Design the tread for the drive wheels of a hotel robot that runs on carpet and tile, and over 10 mm door sills. It goes on an aluminium drum whose outside falls from 63.5 to 62.7 mm radius over 42 mm, with a 72 mm radius flange at the larger end, and the axle is 80 mm above the floor. A wheel carries 128 N on the level and 392 N on top of a sill, and the motor turns it with up to 16 N m. Quantity: 4,000 a year.

Grip and a soft step over sills point to natural rubber, moulded as one ring and bonded to the drum. The axle height fixes the outside at 160 mm.

I make it 40 mm wide, which fills the drum's 42 mm almost completely and seats against the flange. The bond is lightly loaded: 16 N m at 63 mm radius is about 254 N, spread over some 15,800 mm², or 0.016 MPa.

A solid ring over 16 mm thick would be stiff and heavy. Thirty holes of 8.5 mm run through it from side to side on a 71.25 mm radius. They leave 4.5 mm of rubber under the tread, 3.5 mm at the drum and webs of about 6.4 mm between them, so the ring can flex when it meets an edge. The tread's corners have a 4 mm radius.

The part in CadQuery (millimetres):

```python
"""Tyre."""

import cadquery as cq

WHEEL_D = 160
TYRE_W = 40
DRUM_R = 63.5
DRUM_TIP_R = 62.7
DRUM_FACE_Z = -22
DRUM_FLANGE_T = 6
DRUM_END_Z = 26
COVER_SCREWS = 6

low = DRUM_FACE_Z + DRUM_FLANGE_T
outer_bore = DRUM_R + (DRUM_TIP_R - DRUM_R) * TYRE_W / (DRUM_END_Z - low)
tyre = (
    cq.Workplane("XZ")
    .polyline([(DRUM_R, low), (WHEEL_D / 2, low), (WHEEL_D / 2, low + TYRE_W), (outer_bore, low + TYRE_W)])
    .close()
    .revolve(360, (0, 0, 0), (0, 1, 0))
    .edges("%CIRCLE")
    .edges(cq.selectors.RadiusNthSelector(-1))
    .fillet(4)
    .faces("<Z")
    .edges(cq.selectors.RadiusNthSelector(0))
    .fillet(1)
)
tyre = (
    tyre.faces(">Z")
    .workplane(origin=(0, 0, low + TYRE_W))
    .polarArray((DRUM_R + WHEEL_D / 2) / 2 - 0.5, 0, 360, 5 * COVER_SCREWS)  # honeycomb
    .hole(2 * 4.25)
)

result = tyre
```
